Design the hub of a driven rover wheel. It turns on a fixed axle and joins two sets of spokes. All positions are along the axle from the tyre's middle, outward positive.

- Two sealed ball bearings, 25 x 37 x 7 mm, sit at -5 to 2 and at 18 to 25.
- The inner spokes bolt against a face at -5, the outer spokes and a drive flange against a face at 30. Both use six M4 screws on a 45.5 mm circle, and each screw reaches 8 mm into the hub.
- The drive flange centres itself with a spigot of 36.96 mm, 1 mm long, at 30.
- The spokes' centre discs are 56 mm across.

The wheel carries up to 265 N, a sideways push of 160 N at the tread, 125 mm from the axis, and 20 N m of drive torque. Dusty ground; four hubs a year. Every gram counts.

Everything here is round and must run true, so I turn it from 6061-T6. It is 54 mm in diameter and 35 long.

The sideways push makes 160 × 125 = 20,000 N mm. The bearings' middles are 23 mm apart, so each takes about 870 N from it. The wheel's load can add 250 N on the inner one, and this size carries both together. Their seats are bored to 36.99 for a light press. A 34 mm bore between them leaves a shoulder for each outer ring. The outer seat runs on to the face at 30, where the same bore centres the drive flange.

The screws need metal only near the faces. I turn a waist of 41 mm from 3 to 18, which leaves a 3.5 mm wall over the bore and two flanges, 8 and 12 mm thick. The screws' 8 mm of thread fit in both. Each flange is tapped from its own side on the mill. Between the threads and the bearing seats 2.25 mm of wall remain.

The model, in build123d:

```python
"""Hub."""

import math
from functools import cache
from build123d import *

Z = (0, 0, 1)
UP = (Align.CENTER, Align.CENTER, Align.MIN)
CUT = Mode.SUBTRACT
BEARING = {6901: (12, 24, 6, 15.8), 6802: (15, 24, 5, 17.9), 6902: (15, 28, 7, 19.2), 6804: (20, 32, 7, 23.8), 6805: (25, 37, 7, 28.8), 6005: (25, 47, 12, 32)}  # bore, outside, width, inner ring
EDGE = 0.4  # lead-in on turned edges
PRESS = 0.01  # interference of a bearing in its seat


def seat_of(number):
    """Bore and depth for a bearing's outer ring."""
    return BEARING[number][1] - PRESS, BEARING[number][2]


def sin(angle):
    return math.sin(math.radians(angle))


def cos(angle):
    return math.cos(math.radians(angle))


def ring_of(d, count, first=0, at=(0, 0)):
    """Points on a bolt circle."""
    return [(at[0] + d / 2 * cos(first + 360 * k / count), at[1] + d / 2 * sin(first + 360 * k / count)) for k in range(count)]


def level(points, z):
    return [(x, y, z) for x, y in points]


def rod(points, way, d, length, mode=Mode.ADD):
    with Locations(*[Plane(p, z_dir=way) for p in points]):
        Cylinder(d / 2, length, align=UP, mode=mode)


def drill(points, way, d, depth):
    rod(points, way, d, depth, CUT)


def outline(points, plane=Plane.XY, r=0):
    area = sum(a[0] * b[1] - b[0] * a[1] for a, b in zip(points, points[1:] + points[:1]))
    with BuildSketch(plane) as s:
        Polygon(*(points if area > 0 else points[::-1]), align=None)
        if r:
            fillet(s.vertices(), r)
    return s.sketch


def half_section(points):
    return outline(points, Plane.XZ)


def stepped(start, outside, inside=()):
    """Half section of a turned piece from its (diameter, up to z) steps, with a lead-in on each edge."""
    sides = []
    for steps in (outside, inside or [(0, outside[-1][1])]):
        starts = [start] + [z for _, z in steps]
        sides.append([(d / 2, z) for (d, end), begin in zip(steps, starts) for z in (begin, end)])
    rim, points = [Vector(p) for p in sides[0] + sides[1][::-1]], []
    for a, b, c in zip(rim[-1:] + rim, rim, rim[1:] + rim[:1]):
        if b.X and (b - a).cross(c - b).Z > 0 and min((b - a).length, (c - b).length) > 3 * EDGE:
            points += [b + (a - b).normalized() * EDGE, b + (c - b).normalized() * EDGE]
        else:
            points.append(b)
    return half_section([(p.X, p.Y) for p in points])


def rounded(xs, ys, r, plane=Plane.XY):
    return outline([(xs[0], ys[0]), (xs[1], ys[0]), (xs[1], ys[1]), (xs[0], ys[1])], plane, r)


HUB_D, HUB_Z, HUB_SCREWS, WHEEL_BEARINGS = 54, (-5, 30), 45.5, (-5, 18)
HUB_WAIST = (41, 3, 18)
SPOKES = 6


@cache
def make_hub():
    seat, width = seat_of(6805)
    with BuildPart() as p:
        revolve(stepped(HUB_Z[0], [(HUB_D, HUB_Z[1])], [(seat, WHEEL_BEARINGS[0] + width), (34, WHEEL_BEARINGS[1]), (seat, HUB_Z[1])]), Axis.Z)
        revolve(rounded((HUB_WAIST[0] / 2, HUB_D), HUB_WAIST[1:], 0, Plane.XZ), Axis.Z, mode=CUT)
        drill(level(ring_of(HUB_SCREWS, SPOKES, 30), HUB_Z[0]), Z, 4, HUB_Z[1] - HUB_Z[0])
    return p.part


result = make_hub()
```
